Sauce and melted ice cream will fall on the belt that drives the cup carriage. Please cover it, and cover its two pulleys from the front as well.

Datum: the front face of the carrier's mounting plate. Forward counts from that face, x from the kiosk's middle, height from the floor. The plate is 888 wide and ends at height 805. It has M4 threads at x -340, 0 and 340, height 797.

- Belt: 6 to 21 forward. Its clamp, with its screws, reaches height 765 and travels from x -335 to 359.
- Pulleys: at x ±412.5, height 750, 23.3 over the flanges. The left one's end, the head of a stud that doesn't turn, reaches 24.1 forward, the right one's shaft 23.
- Carriage: a tall plate, whose back passes 28 forward, from x -337 to 397.

The space is wiped down daily with cleaning agents. 300 a year.

At the right-hand pulley everything hangs on 5 mm: the shaft ends 23 forward and the carriage passes at 28. A sheet of 1.5 mm stainless 304 fits, with its inner face at 24.5 and its outer face at 26. That leaves 1.5 inside and 2 outside. At the left pulley, which the carriage doesn't reach, 0.4 is left inside. The brake can use that up: half a degree moves the sheet 0.3 there, and the roof's width may be 0.2 out. The sheet then touches only the stud's head, which stands still. 304 bears the daily cleaning.

The roof runs the full 888 mm and reaches 26 forward, past the belt's 21. Its underside is at height 783, 18 above the clamp's screws. A 22 mm flange stands up against the plate and takes three M4 screws in 4.5 mm holes.

Only the last 71.5 mm at each end turn down as far as height 725, which is 13 below the pulleys. These aprons begin at x ±372.5, so the clamp stops 13.5 mm short of the right one.

Between the aprons the roof's edge is turned down 10 mm as well, in line with them. A plain edge at 23 would be only 2 mm past the belt, and sauce creeps round such an edge and hangs under it in drops some 5 mm wide, which would fall on the belt. Under the lip, whose middle is 25.25 forward, such a drop reaches back to 22.75 and falls clear of the belt's 21. The lip ends at height 773, 8 above the clamp's screws, and leaves the same 2 to the carriage.

It is one laser blank, bent on the brake.

The model, in build123d:

```python
"""Drip cover. A roof over the belt; its ends come down in front of the pulleys."""

from build123d import *

BACK = (0, 1, 0)
RIGHT = (1, 0, 0)
CUT = Mode.SUBTRACT
CLEAR = {3: 3.4, 4: 4.5, 5: 5.5, 6: 6.6, 8: 9, 12: 13.5}  # ISO 273 clearance holes


def grid(us, vs):
    return [(u, v) for u in us for v in vs]


def row(count, pitch, middle=0):
    return [middle + (k - (count - 1) / 2) * pitch for k in range(count)]


def on_y(y, points):
    return [(x, y, z) for x, z in points]


SKIN = 1.5
TUBE = 30
MID_RAIL_Y = 346.5
INNER_HALF = 445  # plate and cover end 1 short of this on each side
LINER_Y = MID_RAIL_Y - TUBE / 2 - SKIN
X_BELT_Z = 750
X_BELT_Y = 301
PULLEY_X = 412.5
CARRIER_PLATE, X_PLATE_ZS = 8, (645, 805)
X_PLATE_Y = LINER_Y - CARRIER_PLATE
DRIP_COVER_HOLES = grid(row(3, 340), [X_PLATE_ZS[1] - 8])


def side(x=0):
    """A sketch plane for y and z."""
    return Plane.YZ.offset(x)


def facing(way, points, across=None):
    """A place at each point, with its z along way and its x along across."""
    return [Location(Plane(point, across or (BACK if way[0] else RIGHT), way)) for point in points]


def outline(plane, points):
    """A closed sketch through corners (u, v), rounded corners (u, v, radius) and arcs (through u, v, to u, v)."""
    with BuildSketch() as shape:
        with BuildLine():
            runs = [[points[0][:2]]]
            for point in [*points[1:], points[0]]:
                if len(point) == 4:
                    ThreePointArc(runs[-1][-1], point[:2], point[2:])
                    runs.append([point[2:]])
                elif point[:2] != runs[-1][-1]:
                    runs[-1].append(point[:2])
            for run in runs:
                if len(run) > 1:
                    Polyline(*run)
        make_face()
        for u, v, radius in (point for point in points if len(point) == 3):
            fillet(shape.vertices().sort_by_distance((u, v, 0))[0], radius)
    return plane * shape.sketch


def strip(plane, points, thick, radius=None):
    """The section of bent sheet: one face runs through the points, and the metal lies to their left."""
    inner, corners = radius or thick, [Vector(point) for point in points]
    lefts = [Vector(a.Y - b.Y, b.X - a.X).normalized() for a, b in zip(corners, corners[1:])]
    near, far = [], []
    for corner, a, b in zip(corners, [lefts[0], *lefts], [*lefts, lefts[-1]]):
        across, turn = corner + (a + b) * (thick / (1 + a.dot(b))), a.cross(b).Z
        radii = ((), ()) if abs(turn) < 1e-6 else ((inner + thick,), (inner,)) if turn > 0 else ((inner,), (inner + thick,))
        near.append((corner.X, corner.Y, *radii[0]))
        far.append((across.X, across.Y, *radii[1]))
    return outline(plane, near + far[::-1])


def holes(points, way, d, depth):
    """Holes that start at the points, on a face that looks along way."""
    with Locations(*facing(way, points)):
        Cylinder(d / 2, depth, align=(Align.CENTER, Align.CENTER, Align.MAX), mode=CUT)


top, face, guard = X_PLATE_ZS[1], X_BELT_Y - 3.5 - X_PLATE_Y, PULLEY_X - 40
roof, half = [(0, top - 22), (0, top)], INNER_HALF - 1
with BuildPart() as cover:
    extrude(strip(side(), [(face, top - 32), (face, top - 22), *roof], SKIN), half, both=True)  # from its lip, drops fall clear of the belt
    for x in (-half, guard):
        extrude(strip(side(x), [(face, X_BELT_Z - 25), (face, top - 22), *roof], SKIN), half - guard, dir=RIGHT)
    holes(on_y(0, DRIP_COVER_HOLES), BACK, CLEAR[4], SKIN)

result = cover.part
```
